We need an arm that holds a guide roller out beyond the robot's rear corner, above the track. There is one on each side, and the left side is the mirror image of the right. I'd like one part number for both.

Datum: the M6 screw that holds the arm down on its bracket, x to the rear, y outward.
- The bracket's flat top runs from x = -12 to 12 and is 12 mm wide. Two 4 mm spring pins stand in it at x = ±8, y = 0.
- The roller's M6 screw is at (33, 68), with a lock nut below.

The roller takes 200 N from any side, about 10 mm above the arm. The arm must not swing round its screw. It gets knocked and wiped, and there is dust all round. 200 a year.

A flat arm can simply be turned over for the other side, so it stays a plain 4 mm plate with through holes and no countersinks.

It is L-shaped. A foot lies along the bracket and a 14 mm wide leg reaches out to the roller. With 200 N along x, the leg's root sees 200 × 65 ÷ (4 × 14²/6) = 99 MPa. The roller's height adds some twist, and 420 stainless has ample strength for both.

The screw alone would let the arm swing, so two 4 mm holes take the spring pins. The roller's centre is 76 mm from the screw and the pins are 16 mm apart, which makes about 1 kN on each. These holes are drilled to size after laser cutting. The bracket screw gets 6.6 mm, as the pins locate the arm, and the roller screw a closer 6.2.

Stainless needs no coating, which would tighten the pin holes. The corners are rounded to 4 mm.

The model, in CadQuery:

```python
"""Roller arm. The right arm in the robot's x and y; turned over, it is the left one."""

import cadquery as cq

SIDES = (-1, 1)  # ahead of the bracket screw, behind it
CLEAR = {2: 2.4, 3: 3.4, 4: 4.5, 5: 5.5, 6: 6.6}
lid_side_y = 78
arm_x, arm_screw_x, arm_t, arm_w, elbow_y, rear_roller = 134, 146, 4, 14, 72, (179, 146)
arm_pin_d = 4
arm_pin_pitch = 16
arm_pin_xs = [arm_screw_x + s * arm_pin_pitch / 2 for s in SIDES]

r, (x, y) = arm_w / 2, rear_roller
outline = [(arm_x, lid_side_y - r), (x + r, elbow_y - r), (x + r, y + r), (x - r, y + r), (x - r, elbow_y + r + 2),
           (arm_pin_xs[1], lid_side_y + r), (arm_x, lid_side_y + r)]
arm = (
    cq.Workplane("XY")
    .polyline(outline).close()
    .extrude(arm_t)
    .edges("|Z").fillet(4)
    .faces(">Z").workplane(origin=(0, 0, 0))
    .pushPoints([(arm_screw_x, lid_side_y)]).hole(CLEAR[6])
    .pushPoints([(pin, lid_side_y) for pin in arm_pin_xs]).hole(arm_pin_d)
    .pushPoints([rear_roller]).hole(6.2)
)

result = arm
```
